- Job: turn air pressure into a push on one jaw of a small gripper. Two of these work back to back in one bore, with the air between them.
- Datum: the gripper's centre plane, which the two pistons face from either side.
- Bore: 12 mm H7, greased anodised aluminium, open at 14.25 mm. It is unbroken only to 9.2 mm, so the seal must stay inside that. Air enters at the centre through a 2 mm hole.
- Seal: 9 x 1.5 mm nitrile O-ring, 60 Shore A.
- Jaw: a flat aluminium face, 9.52 mm out with the jaw resting open on its own stop. It moves out 4.88 mm, while its tilt goes from 7.5° one way to 9.5° the other.
- Thrust: 90 N at 8 bar. A light spring returns the piston, so drag must be low.
- 12,000 a year.

Low drag in a greased bore suggests acetal. It is turned from rod, because a moulded piston would have a parting line across its seal groove.

The nose is a dome of 12 mm radius, so it meets the tilting jaw without an edge. At 90 N the peak contact stress is about 104 MPa, close to acetal's limit; a sharper dome would flatten.

Overall length is 9.27 mm, which leaves 0.25 mm to the centre plane at home. The jaw therefore reaches its own stop first. A 0.3 mm boss on the back keeps an air gap if the two pistons touch.

The skirt is 11.9 mm across and 7.4 mm long, and stays inside the bore at full stroke. The groove is 2 mm wide on a 9.35 mm root, for about 10% squeeze. It ends 3.5 mm from the back, so at full stroke its outer edge is at 0.25 + 3.5 + 4.88 = 8.63 mm, inside the unbroken bore.

The model, in build123d:

```python
"""Piston. The boss on its back stands on z = 0, the domed nose points up."""

from math import cos, radians, sqrt, tan
from build123d import *

EDGE = 0.3  # edge break
PIVOT_PITCH = 20.5
BORE_D = 12  # H7 from flank to flank, so that it guides a piston's whole skirt over the whole stroke
BORE_Y = 16.5
JAW_OPEN = 14.5  # of the pad's seat to the centre line
JAW_BACK = 6.2  # pivot to the back of the tail
TAIL_Y = 18.3  # centre of the tail's round end
TAIL_R = 1.2
TAIL_TAPER = 7  # square to the piston at half stroke
PISTON_D = BORE_D - 0.1
PISTON_GAP = 0.25  # centre line to its back when it is home, so that the jaw's stop is met first
PISTON_SKIRT = 7.4
PISTON_BOSS_D = 5  # keeps the inlet open
PISTON_BOSS_L = 0.3
PISTON_NOSE_D = 6
PISTON_NOSE_R = 12  # a shallow dome, so that the acetal bears the thrust without flattening
GROOVE_D = 9.35  # 10% squeeze after stretch and 16% at most
GROOVE_W = 2
GROOVE_Z = 2.5
PIVOT_X = PIVOT_PITCH / 2
TAIL_END = Vector(JAW_BACK - TAIL_R, TAIL_Y)
ON_BASE = (Align.CENTER, Align.CENTER, Align.MIN)


def piston_reach(swing):
    """From the centre line to the piston's nose, where it touches a tail that has swung so far."""
    end = TAIL_END.rotate(Axis.Z, JAW_OPEN - swing)
    lean = radians(JAW_OPEN - swing - TAIL_TAPER)
    return PIVOT_X + end.X + (end.Y - BORE_Y) * tan(lean) - (TAIL_R + PISTON_NOSE_R) / cos(lean) + PISTON_NOSE_R


PISTON_L = round(piston_reach(0) - PISTON_GAP, 2)
PISTON_FRONT = PISTON_BOSS_L + PISTON_SKIRT
DOME_RIM = PISTON_L - PISTON_NOSE_R + sqrt(PISTON_NOSE_R**2 - PISTON_NOSE_D**2 / 4)

with BuildPart() as piston:
    with BuildSketch(Plane.XY.offset(PISTON_BOSS_L)):
        Circle(PISTON_D / 2)
    extrude(amount=PISTON_SKIRT)
    chamfer(piston.edges().filter_by(GeomType.CIRCLE), EDGE)
    Cylinder(PISTON_BOSS_D / 2, PISTON_BOSS_L, align=ON_BASE)
    with BuildSketch(Plane.XZ):
        with BuildLine():
            Polyline((0, PISTON_L), (0, PISTON_FRONT), (PISTON_NOSE_D / 2, PISTON_FRONT), (PISTON_NOSE_D / 2, DOME_RIM))
            TangentArc((0, PISTON_L), (PISTON_NOSE_D / 2, DOME_RIM), tangent=(1, 0))
        make_face()
    revolve()
    with BuildSketch(Plane.XY.offset(GROOVE_Z)):
        Circle(BORE_D / 2)
        Circle(GROOVE_D / 2, mode=Mode.SUBTRACT)
    extrude(amount=GROOVE_W / 2, both=True, mode=Mode.SUBTRACT)

result = piston.part
```
